Water jets must not get under the encoder cover of a servo motor. The joint between cover and bracket needs a seal, 50,000 a year. Positions are from the motor's axis.

- Both faces are flat. The cover's four screw collars, 5.6 mm across at (±27, ±14.5), stop on the bracket and fix the gap at 0.8 mm.
- Outer edge of the joint: a 62 mm square with each corner cut back round a point at (±24.75, ±24.75), radius 4.25 mm. The cut has one side upright at x = ±20.5 and the other sloping at 25°.
- Inner edge: 2.4 mm inside the outer edge, bulging inward round each screw to a radius of 4.2 mm.
- The screws are tightened to only 0.15 N m, through a plastic cover.
- Up to 93 °C at the bracket, with some oil mist.
- The seal must not show outside.

With a fixed gap of 0.8 mm, the free thickness sets the squeeze. I take 1.0 mm sheet, which is pressed by a fifth. That closes the joint, yet small screws in a plastic cover can still pull the collars down. Nitrile resists the oil, and a soft grade of 40 Shore A keeps the force low.

A flat outline needs no mould: it is cut from sheet with a steel-rule die.

The outer edge lies 0.5 mm inside the joint, to keep the rubber out of sight. Rubber keeps its volume: with the edge only 0.2 mm inside, a band 2.2 mm wide, pressed from 1.0 to 0.8 mm, spreads to 2.75 mm, or 0.28 mm on each side. It then stands out by 0.08 mm on average and by about 0.2 mm at mid-height. At 0.5 mm the band is 1.9 mm wide; it spreads by 0.24 mm on each side, 0.36 mm at mid-height, and stays hidden. The inner edge follows the cover's, which leaves this width of 1.9 mm along the sides. Round the screws it widens, and four 5.7 mm holes slip over the 5.6 mm collars. These locate the gasket during assembly. The narrowest strip, between a hole and the outer edge, is about 0.65 mm wide. A tear there opens no leak, as the seal runs inside the screws, where 1.35 mm is left.

CAD program (build123d, mm):

```python
"""Cover gasket. Nitrile of 40 Shore A, drawn at its free thickness; the cover's collars let it be squeezed by a fifth."""

import math
from build123d import *

MOUNT_PCD = 70
BODY = 62
RELIEF_R, RELIEF_SLOPE, EDGE_R = 4.25, 25, 1.4
COVER_STEP = 0.5
COVER_WALL = 1.9
GASKET_T = 1
COVER_SCREW_AT = (27, 14.5)
COVER_TUBE_R = 4.2
COLLAR_D, COLLAR_PLAY = 5.6, 0.1


def polar(radius, angle):
    return radius * math.cos(math.radians(angle)), radius * math.sin(math.radians(angle))


def rise(run, angle):
    return run * math.tan(math.radians(angle))


def four_ways(x, y):
    return [(x, y), (-x, y), (-x, -y), (x, -y)]


MOUNT_HOLES = four_ways(*polar(MOUNT_PCD / 2, 45))
COVER_HOLES = four_ways(*COVER_SCREW_AT)


def outline(inset=0, edge=None):
    """The motor's section, drawn in by inset all round."""
    half, relief, bolt = BODY / 2 - inset, RELIEF_R + inset, MOUNT_HOLES[0][0]
    floor = lambda x: bolt - relief / math.cos(math.radians(RELIEF_SLOPE)) - rise(x - bolt, RELIEF_SLOPE)
    wall, edge = bolt - relief, EDGE_R - inset if edge is None else edge
    quarter = [(half, floor(half)), (wall, floor(wall)), (wall, half)]
    side = quarter + [(-x, y) for x, y in reversed(quarter)]
    with BuildSketch() as section:
        Polygon(*side, *[(-x, -y) for x, y in side], align=None)
        if edge:
            fillet([v for v in section.vertices() if max(abs(v.X), abs(v.Y)) > half - 0.01], edge)
        fillet([v for v in section.vertices() if abs(abs(v.X) - wall) + abs(abs(v.Y) - floor(wall)) < 0.01], relief)
    return section.sketch


def cover_room_outline():
    """The inside of the cover at its mouth, round the four screw tubes."""
    with BuildSketch() as room:
        add(outline(COVER_STEP + COVER_WALL, 1.5))
        with Locations(*COVER_HOLES):
            Circle(COVER_TUBE_R, mode=Mode.SUBTRACT)
        on_tube = lambda v: abs(math.hypot(abs(v.X) - COVER_SCREW_AT[0], abs(v.Y) - COVER_SCREW_AT[1]) - COVER_TUBE_R) < 0.01
        fillet([v for v in room.vertices() if on_tube(v) and abs(abs(v.Y) - COVER_SCREW_AT[1]) > 0.01], 1.2)
    return room.sketch


with BuildPart() as gasket:
    with BuildSketch():
        add(outline(0.5))  # room for the pressed band, which spreads by 0.36 at mid-height
        add(cover_room_outline(), mode=Mode.SUBTRACT)
        with Locations(*COVER_HOLES):
            Circle((COLLAR_D + COLLAR_PLAY) / 2, mode=Mode.SUBTRACT)
    extrude(amount=GASKET_T)

result = gasket.part
```
